- What it is: upper half of a toy robot's right forearm, with the fixed fingers of its hand.
- Datum: elbow axis in the joint plane of the two halves; −y forward, +x toward the body, mm.
- Lower half: same edge at z 0, with half widths 7.5 at y 9, 17.4 at y −35 (on a band that stands out 0.55) and 15.4 at y −55 (on the front's bevel). Only on the outer side, −x, a ledge from y −14 back past the elbow to y 8.8 stands out further, by up to 0.9. Two 2.2 × 6.5 screws come up at y −11 and −47, through 1.6 mm floors whose tops lie at z −0.8, in cups 5 across.
- Upper arm: a 6 mm peg enters along x from the body side and ends at x −3.4. Its collar, 8.8 across, lies at x 0.4 to 2.6. A lug on it, 4 wide, reaches radius 6.6 and points down. A 6 × 1.5 rubber ring sits at x −0.9.
- Motion: must stop when raised 73 degrees.
- Load: 10 N at the fingertips, about y −64.
- Yearly need: 60,000.

Stress in the fingers is low, but the elbow's stop bends the shell to about 38 MPa. ABS yields near 40, which would leave too little for a toy. So this half is made of a grade of PC/ABS that yields at 55 or more, 1.4 times that stress, and shrinks like ABS. It is moulded as a shell with 1.6 mm walls that opens at the joint plane.

Two ribs form half of the elbow's bearing with a 6.2 mm bore. They leave 2.8 mm between them for the 2.2 mm collar, which keeps the arm from pulling off. An 8.4 mm seat squeezes the rubber ring to 1.2 mm for friction. A block behind the elbow meets the lug at 73 degrees. It joins both ribs, which help it carry 640 / 5.03 = 127 N, square to the lug's side. Of this, 122 N lifts this half off the lower one, on which the peg presses down, and the screw at y −11 holds the two together. Another 37 N pulls this half back near the joint plane, 4.8 mm below the centroid of the shell's section. Just behind that screw's boss, the shell sees 122 × 14 + 37 × 4.8 = 1890 N mm on about 50 mm³, or 38 MPa.

The screw bosses are 4.8 mm across and reach 0.8 mm below the joint into the other half's cups, so they also line up the halves. The screws bite 4.9 mm.

Two fingers, each 7.8 mm wide, stand 9 mm ahead of the fist and hook down. With 10 N on one, the root sees 90 N mm on about 14 mm³, or 6 MPa. Raised panels and a blister decorate the top.

CAD program (FreeCAD, mm):

```python
"""Right forearm top, in PC/ABS that yields at 55 MPa or more."""

import math

import FreeCAD as App
import Part
from FreeCAD import Vector

RIB_DRAFT = 0.7
SMALL = 2.2  # thread-forming screws
PILOT = {SMALL: 1.8}
BOSS = {SMALL: 4.8}
PLAY = 0.2
CORD = 1.5  # friction rings, squeezed by a fifth
ELBOW_RANGE = (-73, 21)
ELBOW_D = 6
COLLAR_D = 8.8
LUG_W = 4
ELBOW_SEAT = ELBOW_D + 1.6 * CORD
ARM_WALL = 1.6
FOREARM = [(9, 7.5, 5.8), (-35, 16.8, 12), (-55, 16.4, 10.5)]  # y, half width and height from the crease
FINGER_X, FINGER_W, FINGER_L = 5.2, 7.8, 9
ARM_PANELS = [[(7, -37, 1.5), (8.8, -48, 2), (6.5, -51.5, 1)], [(2.4, -4, 1.2), (3.2, -12), (4.5, -12.3), (6.6, -32.5, 1)]]  # raised, on the cuff and behind it
BLISTER = (-3.6, 3.6, -47.5, -37.8, 3.5)
ARM_SCREWS, ARM_SPIGOT = [(0, -11), (0, -47)], 0.8
FLAT = App.Placement()
SIDE = App.Placement(Vector(), App.Rotation(Vector(1, 1, 1), 120))  # sketches in y and z, extruded along +x
FACE = App.Placement(Vector(), App.Rotation(Vector(1, 0, 0), 90))  # sketches in x and z, extruded along -y


def lean(height, draft):
    return abs(height) * math.tan(math.radians(draft))


def rect(x0, x1, y0, y1, r=0):
    return [(x0, y0, r), (x1, y0, r), (x1, y1, r), (x0, y1, r)]


def flipped(corners):
    return [(-c[0], *c[1:]) for c in corners]


def both(half):
    """A symmetric outline from its right half."""
    return list(half) + [c for c in flipped(half)[::-1] if c[0]]


def outline(corners, grow=0):
    """A closed wire through corners (x, y) or (x, y, radius), offset outward by grow."""
    points = [Vector(c[0], c[1], 0) for c in corners]
    turn = math.copysign(1, sum(a.cross(b).z for a, b in zip(points, points[1:] + points[:1])))
    runs = []
    for i, p in enumerate(points):
        a, b = (p - points[i - 1]).normalize(), (points[(i + 1) % len(points)] - p).normalize()
        p = p + (a + b).cross(Vector(0, 0, turn)) * (grow / (1 + a.dot(b)))
        if len(corners[i]) > 2 and corners[i][2]:
            r = max(corners[i][2] + grow * turn * math.copysign(1, a.cross(b).z), 0.2)
            half = math.acos(a.dot(b)) / 2
            middle = p + (b - a).normalize() * (r * (1 / math.cos(half) - 1))
            runs.append((p - a * (r * math.tan(half)), middle, p + b * (r * math.tan(half))))
        else:
            runs.append((p,))
    edges = []
    for run, after in zip(runs, runs[1:] + runs[:1]):
        if len(run) > 1:
            edges.append(Part.Arc(*run).toShape())
        edges.append(Part.makeLine(run[-1], after[0]))
    return Part.Wire(edges)


def lofted(sections):
    """A solid through (height, wire) sections."""
    return Part.makeLoft([wire.translated(Vector(0, 0, h)) for h, wire in sections], True, True)


def pad(corners, z0, z1, draft, on=FLAT, grow=0):
    """An outline at z0, extruded to z1 and narrowing by its draft."""
    if draft:
        solid = lofted([(z0, outline(corners, grow)), (z1, outline(corners, grow - lean(z1 - z0, draft)))])
    else:
        solid = Part.Face(outline(corners, grow)).extrude(Vector(0, 0, z1 - z0)).translated(Vector(0, 0, z0))
    return solid.transformed(on.toMatrix())


def across(corners, x0=-60, x1=60, grow=0):
    """A side outline extruded along x."""
    return pad(corners, x0, x1, 0, SIDE, grow)


def turned(corners, at=(0, 0), on=FLAT):
    """A section of (radius, height) corners, revolved."""
    solid = Part.Face(outline(corners)).revolve(Vector(0, 0, 0), Vector(0, 1, 0), 360)
    place = on * App.Placement(Vector(at[0], at[1], 0), App.Rotation()) * FACE
    return solid.transformed(place.toMatrix())


def post(at, d, z0, z1, draft=0, on=FLAT):
    """A round post or hole, d across at z0."""
    return turned([(0, z0), (d / 2, z0), (d / 2 - lean(z1 - z0, draft), z1), (0, z1)], at, on)


def bore(at, d, z0, z1, draft):
    """A hole with a lead-in chamfer at its mouth z0, d across at half its depth."""
    way, r, taper = math.copysign(0.3, z1 - z0), d / 2, lean(z1 - z0, draft) / 2
    return turned([(0, z0 - way), (r + taper + 0.6, z0 - way), (r + taper, z0 + way), (r - taper, z1), (0, z1)], at)


def pilot(at, screw, z0, z1):
    """The cored hole in which a screw forms its thread."""
    return bore(at, PILOT[screw], z0, z1, 0.6)


def mirrored(part):
    return part.mirror(Vector(0, 0, 0), Vector(1, 0, 0))


def pair(part):
    return [part, mirrored(part)]


def common(first, *others):
    for other in others:
        first = first.common(other)
    return first


def forearm_size(y):
    """Half width and height at y."""
    a, b = FOREARM[:2] if y > FOREARM[1][0] else FOREARM[1:]
    return [p + (q - p) * (y - a[0]) / (b[0] - a[0]) for p, q in zip(a[1:], b[1:])]


def forearm_form(inset=0):
    """The top of a forearm, about the elbow; the crease lies at z = 0."""
    def section(y, swell):
        w, h = (s + swell - inset for s in forearm_size(y))
        shape = [(1, 0), (0.88, 0.4), (0.54, 0.82), (0, 1)]
        arch = Part.BSplineCurve()
        arch.interpolate(Points=[Vector(u * w, y, v * h) for u, v in both(shape)], Parameters=[float(i) for i in range(7)])
        past = [(-w, 0), (-w, -1), (w, -1), (w, 0)] if inset else [(-w, 0), (w, 0)]
        return Part.Wire([arch.toShape()] + Part.makePolygon([Vector(x, y, z) for x, z in past]).Edges)

    rear, band, front = (row[0] for row in FOREARM)
    if inset > 0:
        rows = [(rear + 1, 0), (band, 0), (front - 1, 0)]
    else:
        rows = [(rear + 1, 0), (band + 1.4, 0), (band + 0.8, 0.55), (band - 0.8, 0.55), (band - 1.4, 0), (front + 1.2, 0), (front - 1, -1.8)]
    ends = across([(rear, -2), (rear - 0.5, 28), (front + 0.5, 28), (front, -2)], grow=-inset)
    return common(Part.makeLoft([section(*row) for row in rows], True, True), ends)


def forearm_half():
    """For the left arm: the elbow peg comes in from -x."""
    half = forearm_form().cut(forearm_form(ARM_WALL))
    half = half.fuse([common(pad(rect(x0, x1, -6.5, 12), 0, 20, -RIB_DRAFT), forearm_form(0.8)) for x0, x1 in ((-4.6, -2.9), (-0.1, 2.9))])  # bearing ribs
    return half.cut([post((0, 0), ELBOW_D + PLAY, -12, 4, on=SIDE), post((0, 0), ELBOW_SEAT, -0.5, 1.8, on=SIDE)])


def make_left_forearm_top():
    front = FOREARM[2][0]
    tip = front - FINGER_L
    finger = [(front + 1.4, 5), (front + 1.4, 8.6), (tip + 0.2, 8.4, 1.2), (tip, 0.6, 0.5), (tip + 3, 0.6, 0.5), (tip + 3.3, 5.2, 1)]
    top = forearm_half()
    for height, plan in [*((0.6, pad(both(panel), 4, 20, 0)) for panel in ARM_PANELS), (1.4, pad(rect(*BLISTER), 10.8, 14, 25))]:
        raised_skin = forearm_form().translated(Vector(0, 0, height)).cut(forearm_form(0.8))
        top = top.fuse(common(raised_skin, plan))
    w = FINGER_W / 2
    bevels = [pad(both([(w, 0), (w, tip + 1), (w - 1.6, tip - 0.6)]), 0, 10, 2), pad(both([(w + 1, -1), (w + 1, 6.3), (w - 2, 9.3)]), 50, 70, 0, FACE)]
    bevelled = common(across(finger), *bevels)
    top = top.fuse([bevelled.translated(Vector(x, 0, 0)) for x in (FINGER_X, -FINGER_X)])
    top = top.cut(pair(lofted([(-0.1, outline(rect(FINGER_X - 4.2, FINGER_X + 4.2, front - 1, front + 0.4))), (5.1, outline(rect(FINGER_X - 3.7, FINGER_X + 3.7, front - 1, front + 0.15)))])))
    # upper stop and screw bosses
    edge, raised = COLLAR_D / 2 + 1, math.radians(-ELBOW_RANGE[0])
    stop = (LUG_W / 2 - edge * math.cos(raised)) / math.sin(raised)
    top = top.fuse(common(pad(rect(-3.3, 0.3, edge, 12), stop + 0.02, 20, -RIB_DRAFT), forearm_form(0.8)))
    top = top.fuse([common(post(at, BOSS[SMALL], -ARM_SPIGOT, 20, -RIB_DRAFT), forearm_form(0.8)) for at in ARM_SCREWS])
    top = top.cut([pilot(at, SMALL, -ARM_SPIGOT, depth) for at, depth in zip(ARM_SCREWS, (6.5, 9))])
    return top.removeSplitter()


result = mirrored(make_left_forearm_top())
Part.show(result)
```
